Inside the control box of a vacuum glass lifter, one hose comes in and three go out to the suction cups. Design the piece that splits it. It stands on the box's 2 mm steel floor in a space 100 mm long, 28 mm wide and 30 mm high, which includes any plug heads.

The inlet hose arrives from above, near one end. The three outlets leave downward through the floor. All four use G1/8 push-in elbows with 7 mm of thread and a 14 mm hexagon, and each elbow in the floor needs a 17 mm hole. A gauge and a sensor also connect from above, with M5 elbows, 10 mm hexagon. It must hold -70 kPa without leaks and pass air at least as freely as the elbows' 6 mm bore. Two per machine makes 600 a year.

A drilled block leaks less than a chain of tees, so I saw 25 mm square bar of 6061 aluminium to 82 mm. One 8 mm gallery, 70 mm deep from one end, links every port and is wider than the elbows' 6 mm.

The outlets stand 22 mm apart, which leaves 5 mm of floor between their 17 mm holes. The inlet is directly above the first outlet, and the two M5 tappings sit at the other end, 16 mm apart, so hexagons don't touch. Every port is drilled only to the gallery's centre.

A G1/4 plug closes the open end. Its hole is 13 mm deep and must not cut into the last outlet's thread; the 82 mm length keeps them 1 mm apart. With the plug's 7 mm head it takes 89 mm.

Two blind M4 holes in the base hold it from below. They are offset 8 mm to opposite sides and pass the gallery with 2 mm of metal between.

The part in CadQuery (millimetres):

```python
"""Manifold. Three outlets below; the inlet and two tappings above. A plug closes the gallery."""

import cadquery as cq

G14 = (13.157, 1.337, 11.8)
G18 = (9.728, 0.907, 8.8)
MANIFOLD = (82, 25, 25)
GALLERY_D, GALLERY_L, GALLERY_Z = 8, 70, MANIFOLD[2] / 2
OUTLETS, TAPPINGS, MANIFOLD_SCREWS = (-22, 0, 22), (6, 22), ((-11, 8), (11, -8))

PLUG_HOLE, ELBOW_HOLE, TAPPING_HOLE, FIXING_HOLE = (G14[0], 10, G14[2], 13), (G18[0], 9, G18[2], GALLERY_Z), (5, 6, 4.2, GALLERY_Z), (4, 10, 3.3, 13)

length, width, high = MANIFOLD
bottom = cq.Workplane("XY")
end = cq.Workplane(cq.Plane((length / 2, 0, GALLERY_Z), (0, 1, 0), (-1, 0, 0)))
top = cq.Workplane(cq.Plane((0, 0, high), (1, 0, 0), (0, 0, -1)))

manifold = (
    cq.Workplane("XY")
    .box(length, width, high, centered=(True, True, False))
    .copyWorkplane(end)
    .circle(GALLERY_D / 2)
    .cutBlind(GALLERY_L)
)
for (thread, deep, drill, drilled), places, face in (
    (PLUG_HOLE, [(0, 0)], end),
    (ELBOW_HOLE, [(x, 0) for x in OUTLETS], bottom),
    (ELBOW_HOLE, [(OUTLETS[0], 0)], top),
    (TAPPING_HOLE, [(x, 0) for x in TAPPINGS], top),
    (FIXING_HOLE, MANIFOLD_SCREWS, bottom),
):
    manifold = manifold.copyWorkplane(face).pushPoints(places).circle(thread / 2).cutBlind(deep)
    manifold = manifold.copyWorkplane(face).pushPoints(places).circle(drill / 2).cutBlind(drilled)

result = manifold
```
